A mower's wheel motor turns round a fixed 15 mm axle, and its case needs a cover on the inner side that carries a bearing and keeps water out. Distances are from the mower's middle. The 6002 bearing (32 mm outside) lies from 121 to 130 mm, against an axle shoulder at 130, with a 15 x 26 x 5 shaft seal on its inner side. The case meets the cover at 144 mm, with a 103 mm bore and four M4 threads on a 120 mm circle. A 2 mm chamfer at the bore's mouth holds a 102 x 1.5 mm O-ring, which the cover must close in. The axle's clamp ends at 113 mm. All of the mower's 104 N may stand on this wheel, at 174 mm, with 73 N sideways at the tyre's 105 mm radius; the other bearing is at 186.5 mm. It turns at 55 rpm in mud and hose water. 200,000 a year.

Upright load puts 104 x 12.5 / 61 = 21 N on this bearing, and the sideways push adds 73 x 105 / 61 = 126 N. That is little. What counts is that bearing, seal and case share one axis, and that the bearing stays tight when the motor is warm. So the cover is die-cast aluminium, and its seats are turned afterwards in one chucking from 0.4 mm of stock.

The bearing seat is 31.98 mm, a press fit of 0.02 mm. A spigot of 102.96 mm centres the cover in the case with 0.04 mm of play.

The wall is a cone just over 3 mm thick. It runs from the small bearing out to the case and leaves room for the windings.

In front of the seal a lip narrows the mouth to 19 mm. The seal stops on it, and it keeps coarse grit away. The mouth ends at 114 mm, 1 mm from the clamp.

Four lugs take the screws outside the sealed joint. Black paint protects the outside.

The model, in CadQuery:

```python
"""Hub cover. Carries the inner bearing and the shaft seal. With stock, it is the casting."""

import cadquery as cq

JOINT_Z = 144
LUG_R = 60

SPIGOT = 51.48
COVER_BORES, COVER_LEVELS = (13, 15.99), (114, 121, 130)  # radii for seal (26 H8) and bearing; mouth, shoulder, inner end
COVER_LIP = (9.5, 115.4)  # radius and top of the shoulder that the seal stops on; it also keeps grit from the seal


def turned(profile):
    """A solid of revolution from corners (radius, z) or (radius, z, fillet)."""
    points = [corner[:2] for corner in profile]
    sketch = cq.Sketch().polygon(points + points[:1])
    for corner in profile:
        if len(corner) > 2:
            r, z, fillet = corner
            sketch = sketch.reset().vertices(cq.selectors.NearestToPointSelector((r, z, 0))).fillet(fillet)
    return cq.Workplane("XZ").placeSketch(sketch.reset()).revolve(360, (0, 0, 0), (0, 1, 0))


stock = 0.0

(seal, seat), (mouth, floor, top), joint = COVER_BORES, COVER_LEVELS, JOINT_Z + stock
lip, stop = COVER_LIP
cover = turned([(lip, mouth), (19.5, mouth, 1), (20.5, 122.5, 2), (50, 134.5, 3), (54.3, 141), (54.5, joint), (SPIGOT + stock * 1.3, joint),
                (SPIGOT + stock * 0.8, JOINT_Z + 3.5), (SPIGOT - 0.5 + stock * 1.6, JOINT_Z + 4), (48.5, JOINT_Z + 4), (48, 137.2, 2), (20.5, 126, 1), (20, top),
                (seat + 0.5 - stock * 1.6, top),
                (seat - stock * 0.6, top - 0.5), (seat - stock * 1.6, floor + stock), (seal + 0.4 - stock * 1.7, floor + stock),
                (seal - stock * 0.75, floor - 0.7), (seal - stock * 1.5, stop + stock), (lip + 0.1, stop + stock)])

# The lugs have their full size at the joint and narrow downward
lug_outline = (
    cq.Sketch()
    .polygon([(51.5, -7), (LUG_R + 5.5, -4.5), (LUG_R + 5.5, 4.5), (51.5, 7), (51.5, -7)])
    .vertices(">X")
    .fillet(4)
    .reset()
)
lug = (
    cq.Workplane(cq.Plane(origin=(0, 0, joint), xDir=(1, 0, 0), normal=(0, 0, -1)))
    .placeSketch(lug_outline)
    .extrude(joint - 141, taper=2)
)
for k in range(4):
    cover = cover.union(lug.rotate((0, 0, 0), (0, 0, 1), 45 + 90 * k))

if not stock:
    cover = cover.cut(
        cq.Workplane("XY", origin=(0, 0, JOINT_Z))
        .polarArray(LUG_R, 45, 360, 4)
        .circle(4.5 / 2)
        .extrude(-5)
    )

result = cover
```
